Design the complete airframe of a sound-driven rotorcraft, 50 a year, which must turn 40 kHz ultrasound into spin and spin into lift, in still indoor air, with nothing electric aboard and no assembly. It has to hover at no more than 350 Pa rms, lift twice its weight within 750 Pa and 15,000 rpm, weigh at most 0.25 mg and sweep no more than 6.5 mm. Taking the flat surface it starts from and lands on as the datum, its spin axis stands square to that surface, and along this axis it must also thread onto and slide on a straight wire of 0.03 mm, presented up to 0.1 mm aside and 4 degrees askew, leaning no more than 3 degrees once on it.

With no assembly allowed and closed cavities needed, this is one resin print. Walls this thin call for a two-photon printer.

Three hollow resonators sit 1.1 mm from the axis. Each has a 0.67 mm wide cavity and a neck of 0.16 mm bore, tuned to 39.3 kHz, and all three blow tangentially the same way round. Their shells are only 0.015 mm thick, because they are the largest share of the mass. Blades at 25 degrees reach a radius of 2.86 mm; a 0.007 mm skin inside a 0.025 mm rim keeps them light.

Two three-armed stars hold each resonator at both poles. Their hubs carry 0.06 mm guide bores whose outer ends are 0.72 mm apart, so the lean on the wire is 0.03/0.72, or 2.4 degrees. The hollow stub catches the wire up to 0.13 mm aside, and a funnel under the upper hub catches it again. The stub's 0.36 mm rim is also the foot on which the craft spins up and lands.

The part in build123d (millimetres):

```python
"""Flier. The whole robot is one print."""

import math
from build123d import *

ARMS = 3
RESONATOR_R = 1.1  # hub axis to the centre of a resonator
RESONATOR_Z = 0.52
TIP_R = 2.86
SHELL_D = 0.7
SHELL_H = 0.73
WALL = 0.015
PAD_D = 0.15
PAD_SPAN = 0.78  # over the pads at both poles
PAD_ROUND = 0.015
PAD_BLEND = 0.02
NECK_D = 0.24
NECK_BORE = 0.16
NECK_L = 0.085  # from the cavity to the mouth; it sets the tuning
THROAT_R = 0.06  # rounds the bore into the cavity
NECK_BLEND = 0.015
LIP_R = 0.005
STAR_PITCH = 0.71  # between the stars' middle planes
ARM_T = 0.035
ARM_ROOT_W = 0.16
ARM_END_W = 0.12
ARM_BLEND = 0.08  # into the hub
HUB_D = 0.5
HUB_T = 0.045
STRUT_D = 0.04
STRUT_RADII = (0.2, 0.7)
STRUT_BLEND = 0.015
STUB_D = 0.36
STUB_BORE = 0.3
GUIDE_BORE = 0.06
GUIDE_LAND = 0.01  # straight length of the lower bore
STUB_FUNNEL = 90  # degrees, from the stub's bore to the lower guide bore
HUB_FUNNEL = 120  # degrees, under the upper hub
HUB_FUNNEL_D = 0.18
CHORD = 0.45
PITCH = 25
CONING = 1.5
BLADE_RISE = 0.275  # mid-chord above the resonator's centre
ROOT_BACK = 0.1  # the leading edge sweeps in to the pole
TIP_CUT = (0.35, 0.17)  # trailing corner, along the span and the chord
TIP_ROUNDS = (0.2, 0.1)  # trailing and leading side
RIM_W = 0.07
TRAILING_W = 0.1  # the rim is wider along the trailing edge
RIM_T = 0.025
SKIN_T = 0.007
ROOT_L = 0.33  # solid up to here
RIB_W = 0.035
RIBS = ((0.5, 0.82), (1.03, 0.88))  # where each meets the leading and the trailing edge
SPAR_W = 0.02
SPAR_BACK = 0.15  # from the leading edge
BLADE_L = TIP_R - RESONATOR_R
STAR_LEVELS = (RESONATOR_Z - STAR_PITCH / 2, RESONATOR_Z + STAR_PITCH / 2)
STUB_H = STAR_LEVELS[0] - HUB_T / 2
FUNNEL_Z = STUB_H + HUB_T - GUIDE_LAND - (STUB_BORE - GUIDE_BORE) / 2 / math.tan(math.radians(STUB_FUNNEL / 2))
CAVITY_D = SHELL_D - 2 * WALL
CAVITY_H = SHELL_H - 2 * WALL
MOUTH = CAVITY_D / 2 + NECK_L
NECK_PLANE = Plane(origin=(0, 0, 0), x_dir=(0, 0, -1), z_dir=(0, 1, 0))


def half_oval(width, height):
    """Half the upright section of a resonator."""
    with BuildSketch(Plane.XZ) as section:
        Ellipse(width / 2, height / 2)
        split(bisect_by=Plane.YZ)
    return section.sketch


def resonator():
    """Outside of one resonator about its centre: shell, neck and a pad at each pole."""
    with BuildPart() as body:
        revolve(half_oval(SHELL_D, SHELL_H), Axis.Z)
        with BuildSketch(NECK_PLANE):
            Circle(NECK_D / 2)
        extrude(amount=MOUTH)
        fillet(body.edges(Select.NEW), NECK_BLEND)
        fillet(body.faces().sort_by(Axis.Y)[-1].edges(), LIP_R)
        Cylinder(PAD_D / 2, PAD_SPAN)
        fillet(body.edges(Select.NEW), PAD_BLEND)
        fillet(body.faces().filter_by(Plane.XY).edges(), PAD_ROUND)
    return body.part


def air():
    """The cavity is the resonator's spring, and the air in its one straight bore the mass. The mouth's edge stays sharp to shed the jet."""
    with BuildPart() as room:
        # The cavity's neck half, and its back half
        for side in (0, 180):
            revolve(half_oval(CAVITY_D, CAVITY_H).rotate(Axis.Z, side), Axis.Z, 180)
        with BuildSketch(NECK_PLANE):
            Circle(NECK_BORE / 2)
        extrude(amount=MOUTH)
        fillet(room.edges(Select.NEW), THROAT_R)
    return room.part


def blade():
    """One blade, lying flat: a thin skin in a thicker rim, with a spar and two slanted ribs."""
    edge = CHORD / 2
    with BuildPart() as plate:
        with BuildSketch() as plan:
            Polygon((-ROOT_BACK, edge), (-ROOT_BACK, -PAD_D / 2), (0, -edge), (BLADE_L, -edge),
                    (BLADE_L, edge - TIP_CUT[1]), (BLADE_L - TIP_CUT[0], edge), align=None)
            fillet(plan.vertices().group_by(Axis.X)[-1].sort_by(Axis.Y)[-1], TIP_ROUNDS[0])
            fillet(plan.vertices().group_by(Axis.X)[-1].sort_by(Axis.Y)[0], TIP_ROUNDS[1])
        extrude(amount=RIM_T / 2, both=True)
        # Six panels, sunk from above and from below
        with BuildSketch(Plane.XY.offset(SKIN_T / 2), Plane.XY.offset(-SKIN_T / 2 - RIM_T)):
            add(plan.sketch)
            offset(amount=-RIM_W, kind=Kind.INTERSECTION)
            Rectangle(2 * ROOT_L, CHORD, mode=Mode.SUBTRACT)
            with Locations((0, edge - TRAILING_W / 2)):
                Rectangle(2 * BLADE_L, TRAILING_W, mode=Mode.SUBTRACT)
            with Locations((0, SPAR_BACK - edge)):
                Rectangle(2 * BLADE_L, SPAR_W, mode=Mode.SUBTRACT)
            for leading, trailing in RIBS:
                SlotCenterPoint(((leading + trailing) / 2, 0), (trailing, edge), RIB_W, mode=Mode.SUBTRACT)
        extrude(amount=RIM_T, mode=Mode.SUBTRACT)
    return plate.part


def star():
    """Plan of a hub with its three tapered arms."""
    with BuildSketch() as plan:
        Circle(HUB_D / 2)
        with PolarLocations(0, ARMS):
            Polygon((0, -ARM_ROOT_W / 2), (RESONATOR_R, -ARM_END_W / 2), (RESONATOR_R, ARM_END_W / 2), (0, ARM_ROOT_W / 2), align=None)
        fillet(plan.vertices().sort_by_distance((0, 0, 0))[:2 * ARMS], ARM_BLEND)
    return plan.sketch


with BuildPart() as flier:
    # Lower and upper star, each thickened at the hub
    for level in STAR_LEVELS:
        extrude(Plane.XY.offset(level) * star(), amount=ARM_T / 2, both=True)
        with Locations((0, 0, level)):
            Cylinder(HUB_D / 2, HUB_T)
    # Two struts in each arm, blended in at both ends
    with BuildSketch(Plane.XY.offset(STAR_LEVELS[0])):
        for radius in STRUT_RADII:
            with PolarLocations(radius, ARMS):
                Circle(STRUT_D / 2)
    extrude(amount=STAR_PITCH)
    fillet(flier.edges(Select.NEW).filter_by(GeomType.CIRCLE), STRUT_BLEND)
    # Stub, on whose rim it spins up and lands
    with BuildSketch():
        Circle(STUB_D / 2)
    extrude(amount=STUB_H)
    # Resonators and blades: the jets turn it clockwise from above, raised edge first
    with Locations((0, 0, RESONATOR_Z)), PolarLocations(RESONATOR_R, ARMS):
        add(resonator())
        with Locations(Pos(0, 0, BLADE_RISE) * Rot(0, -CONING, 0) * Rot(-PITCH, 0, 0)):
            add(blade())
        add(air(), mode=Mode.SUBTRACT)
    # The stub is hollow, and its bore narrows to the lower guide bore
    with BuildSketch():
        Circle(STUB_BORE / 2)
    extrude(amount=FUNNEL_Z, mode=Mode.SUBTRACT)
    with Locations(Plane.XY.offset(FUNNEL_Z).reverse()):
        CounterSinkHole(GUIDE_BORE / 2, STUB_BORE / 2, STUB_H + HUB_T, counter_sink_angle=STUB_FUNNEL)
    # Upper guide bore, with its funnel from below
    with Locations(Plane.XY.offset(STAR_LEVELS[1] - HUB_T / 2).reverse()):
        CounterSinkHole(GUIDE_BORE / 2, HUB_FUNNEL_D / 2, HUB_T, counter_sink_angle=HUB_FUNNEL)

result = flier.part
```
